- Carries the front left castor of a 400 kg driverless vehicle on the nose of its wheel rocker. 200 a year, indoors.
- Datum: centre of the castor's top plate, on its upper face; x to the right as seen from the front, y rearward, z up.
- Castor plate: 66 mm square, four holes for M6 on a 50 mm square. It trails 18 mm in any direction and is rated at 1.5 kN; take that as the load.
- Rocker nose: 40 mm wide, centred on x −19, top face at z 16, from y 69 rearward. M8 threads at y 79 and 149.
- The rocker tilts 3.4° each way about a pin at y 124, z −12.
- Fixed round it: a frame with a 74 mm square window about the castor, z 0 to 8; and a yoke at y 112 to 136, whose cheeks stand 44.2 mm apart about x −19, with its roof at z 58.

The arm has to rise through the frame's window, run back over the frame and pass between the yoke's cheeks. I mill it from 6061-T6 plate in one piece: a 66 mm square boss, 16 mm high, under a 15 mm plate. The boss has 4 mm of room on each side in the window. It brings the plate level with the nose and keeps it above the frame when the rocker tips down.

Behind the castor the plate narrows from 66 to 40 mm, the width of the nose, which leaves 2.1 mm to each cheek of the yoke. Two M8 screws, 70 mm apart, hold it down.

The worst section is at the first screw. With the castor trailing forward, 1.5 kN acts 97 mm away: 146 N·m on (40 − 9) × 15 mm gives 125 MPa, about half the yield. The castor's M6 threads are 16 mm deep, since they sit in aluminium.

The model, in CadQuery:

```python
"""Left caster arm."""

import cadquery as cq

CASTER_AT = (167, 244)
CASTER_H = 87
CASTER_W = 66
CASTER_HOLES = 50
WHEEL_D = 150
CARRIER_X = 166
CARRIER_T = 40
NOSE_Y = -175
NOSE_H = 56
CARRIER_MID = CARRIER_X + CARRIER_T / 2
PIVOT_Y = -120
CASTER_ARM_T, CASTER_ARM_SCREWS = 15, (NOSE_Y + 10, PIVOT_Y + 25)
CASTER_BOSS = (WHEEL_D + NOSE_H) / 2 - CASTER_H
CLEAR = {3: 3.4, 4: 4.5, 5: 5.5, 6: 6.6, 8: 9}


def caster_arm(hand):
    """From the castor's plate at the origin back onto the carrier's nose, and through the yoke."""
    x, half = hand * (CARRIER_MID - CASTER_AT[0]), CASTER_W / 2
    rows = [(x, CASTER_AT[1] + y) for y in CASTER_ARM_SCREWS]
    left, right, neck, end = x - CARRIER_T / 2, x + CARRIER_T / 2, rows[0][1], rows[1][1] + 10
    plate = (
        cq.Workplane("XY", origin=(0, 0, CASTER_BOSS))
        .polyline([(-half, -half), (half, -half), (half, half), (right, neck), (right, end), (left, end), (left, neck), (-half, half)])
        .close()
        .extrude(CASTER_ARM_T)
        .edges("|Z")
        .filter(lambda e: abs(e.Center().y - neck) < 1e-3)
        .fillet(10)
        .edges("|Z")
        .edges("<Y or >Y")
        .fillet(6)
        .faces(">Z")
        .workplane(origin=(0, 0, 0))
        .pushPoints(rows)
        .hole(CLEAR[8])
    )
    boss = (
        cq.Workplane("XY")
        .box(CASTER_W, CASTER_W, CASTER_BOSS, centered=(True, True, False))
        .edges("|Z")
        .fillet(6)
        .faces(">Z")
        .workplane(origin=(0, 0, 0))
        .rect(CASTER_HOLES, CASTER_HOLES, forConstruction=True)
        .vertices()
        .hole(6)
    )
    return plate.union(boss)


result = caster_arm(-1)
```
